Please design the rear wall of a hollow steel tower. The tower's front and sides are one U-shaped channel of 5 mm sheet. Measure x from its middle and z from the floor. The channel's side walls are 170 mm apart inside and 162 mm deep, and run from z 547 to z 1,345.

Loads enter the tower at its middle and leave through one side. They twist it about the vertical with some 130 N·m over a length of 350 mm, and the twist must stay unnoticeable.

Cable glands sit in the channel's walls at z 605 and z 1,110. A fitter has to reach both with a hand and a spanner after welding. Thin covers, 140 × 160 mm, will close whatever openings you leave, each on four M4 screws. One per machine, 40 a year; people touch the rear.

An open channel is soft in twist. With about 500 mm of 5 mm sheet its torsion constant is only some 21,000 mm⁴, and 130 N·m over 350 mm would turn it by about 1.6°. A back welded between the side walls makes a closed box, with a shear stress near 0.5 MPa away from the openings.

So this is a flat S235 sheet, 170 × 798 × 5, laser cut. It matches the channel's thickness for an even weld.

Two openings of 110 × 130 mm, centred at z 660 and 1,090, admit a hand at the glands. They leave 30 mm of sheet on each side to carry the shear, and their corners have 20 mm radii. The covers' M4 threads are cut straight into the sheet, at ±62 and ±72 mm from each opening's centre. Cut edges are broken by 0.3 mm for the hands that pass.

The model, in CadQuery:

```python
"""Tower back."""

import cadquery as cq

EDGE_BREAK = 0.3  # on the cut edges that a hand meets, where the piece is too long to tumble
TOWER_W = 180
TOWER_D = 162
TOWER_T = 5
TOWER_SPAN = (547, 1345)
HATCH_ZS, HATCH_SCREWS = (660, 1090), [(x, z) for x in (-62, 62) for z in (-72, 72)]

wall = cq.Workplane("XZ", origin=(0, TOWER_D, 0))

# a hand hole at each gland
hatches = (
    wall.pushPoints([(0, level) for level in HATCH_ZS])
    .rect(110, 130)
    .extrude(TOWER_T)
    .edges("|Y")
    .fillet(20)
)

result = (
    wall.moveTo(0, sum(TOWER_SPAN) / 2)
    .rect(TOWER_W - 2 * TOWER_T, TOWER_SPAN[1] - TOWER_SPAN[0])
    .extrude(TOWER_T)
    .cut(hatches)
    .pushPoints([(x, level + z) for level in HATCH_ZS for x, z in HATCH_SCREWS])
    .circle(4 / 2)
    .cutBlind(TOWER_T)
    # both sides of the sheet's outline, windows and holes
    .faces("<Y or >Y")
    .edges()
    .chamfer(EDGE_BREAK)
)
```
